All lines of a table-top robot enter through one panel at the back of its cast pedestal. 24 panels a year. Positions are from the middle of the seat.

- Seat: 89 × 179 mm, 3 mm deep, corners R6.5. Six M4 threads at x ±37.5, y 0 and ±82. The opening behind it is 62 × 164 mm, corners R8.
- Outside: a power socket (body 21 mm square, flange 28 × 40, two M3 30 mm apart), a signal socket (Ø20, flange 28 square, four M3 on a 22 mm square), one M8 socket, two M8 air unions and an M12 push button, which releases the brake of the robot's upright shaft when the drives are off.
- Inside: a battery box (54 × 17 mm, two M3 24 mm apart), a circuit board (58 × 48 mm, corners R2, holes on 49 × 39) and an M4 earth stud.
- The robot's shaft can pass close outside the panel, so cables and air tubes must leave it more than 26 mm below the middle.
- Everything comes out with the panel for service.

The panel is a flat 88 × 178 mm plate, which leaves 0.5 mm all round for paint and the cut's scatter. At 3 mm it fills the seat flush and gives an M3 thread six turns, so the two large sockets and the battery need no nuts. I choose 5052 sheet, laser cut; threads, button hole and the holes for pressed-in parts are drilled in a jig, where size matters more.

The shaft's path sorts the layout. The power and signal sockets sit lowest, 60 and 64 mm below the middle, side by side with 5 mm between their flanges. The M8 socket follows at 42 mm and the air unions at 30 mm. The button has no cable outside, so it can sit at 24 mm. But the hand that presses it can be under the shaft, which may drop as its brake lets go. So a printed polyester label, 24 × 20 mm, is stuck on the paint just above the button, clear of the earth stud and the panel's screw: "Brake release. Shaft can drop: hold it first."

The outer air union's nut, 10 mm across flats, has 1 mm to the opening's edge on a flat but only 0.2 mm on a corner. Hold it with a flat toward the edge and tighten the union from outside.

The upper half carries the battery and, above it, the board on four pressed-in standoffs. The board passes the opening with 2 mm on either side, but R2 corners would leave only 0.3 mm at the upper two, less than the panel's play in its seat. So I ask the board's designer to round them to R6, which gives 2 mm there too and still leaves over 2 mm of board round the holes.

CAD program (CadQuery, mm):

```python
"""Connector panel."""

import cadquery as cq

CLEAR = {3: 3.4, 4: 4.5, 5: 5.5, 6: 6.6, 8: 9.0}
COVER_GAP = 0.5  # round the signal socket's body, for the cut's scatter and the paint


def square(dx, dy, at=(0, 0)):
    """The corners of a rectangular hole pattern."""
    return [(at[0] + i * dx / 2, at[1] + j * dy / 2) for i, j in ((1, 1), (-1, 1), (-1, -1), (1, -1))]


def both_sides(*spots):
    return [(x, side * y) for side in (1, -1) for x, y in spots]


PORT_D = 8
PORT_PLAY = 0.4
PANEL_W = 88
PANEL_H = 178
PANEL_T = 3
PANEL_R = 6
PANEL_SCREWS = square(75, 164) + [(-37.5, 0), (37.5, 0)]
POWER_AT, SIGNAL_AT, USER_AT, AIR_AT = (16, -60), (-17, -64), (-17, -42), [(-8, -30), (-25, -30)]  # their plugs lie below the reach of the robot's shaft
BUTTON_AT, EARTH_AT, BATTERY_AT = (18, -24), (4, -11), (0, 15)  # the button's warning label, 24 x 20, is stuck on outside with its middle at (20, -5)
POWER_HOLE = 22
POWER_SCREWS = 30
SOCKET_HOLE = 20
SOCKET_SCREWS = 22
BUTTON_HOLE = 12
BUTTON_PLAY = 0.2
STANDOFF_D = 4.2
BATTERY_LUGS = 24
BATTERY_BOARD_AT = (0, 56)  # here a board with R6 corners clears the opening by 2
BATTERY_BOARD_HOLES = square(49, 39)


def moved(spots, x, y=0):
    return [(x + a, y + b) for a, b in spots]


PANEL_SOCKET_SCREWS = moved(both_sides((0, POWER_SCREWS / 2)), *POWER_AT) + square(SOCKET_SCREWS, SOCKET_SCREWS, SIGNAL_AT)
BATTERY_SCREWS = moved(both_sides((0, BATTERY_LUGS / 2)), *BATTERY_AT)
PANEL_STANDOFFS = moved(BATTERY_BOARD_HOLES, *BATTERY_BOARD_AT)


def rounded_plate(width, height, radius):
    return cq.Workplane("XY").rect(width, height).extrude(PANEL_T).edges("|Z").fillet(radius)


def panel_blank():
    power_opening = rounded_plate(POWER_HOLE, POWER_HOLE, 1).translate((*POWER_AT, 0))
    return (
        rounded_plate(PANEL_W, PANEL_H, PANEL_R)
        .cut(power_opening)
        .faces(">Z")
        .workplane(origin=(0, 0, 0))
        .pushPoints(PANEL_SCREWS)
        .hole(CLEAR[4])
        .pushPoints([SIGNAL_AT])
        .hole(SOCKET_HOLE + 2 * COVER_GAP)
        .pushPoints([USER_AT, *AIR_AT])
        .hole(PORT_D + PORT_PLAY)
    )


result = (
    panel_blank()
    .faces(">Z")
    .workplane(origin=(0, 0, 0))
    .pushPoints(PANEL_SOCKET_SCREWS + BATTERY_SCREWS)
    .hole(3)
    .pushPoints(PANEL_STANDOFFS)
    .hole(STANDOFF_D)
    .pushPoints([EARTH_AT])
    .hole(4)
    .pushPoints([BUTTON_AT])
    .hole(BUTTON_HOLE + BUTTON_PLAY)
)
```
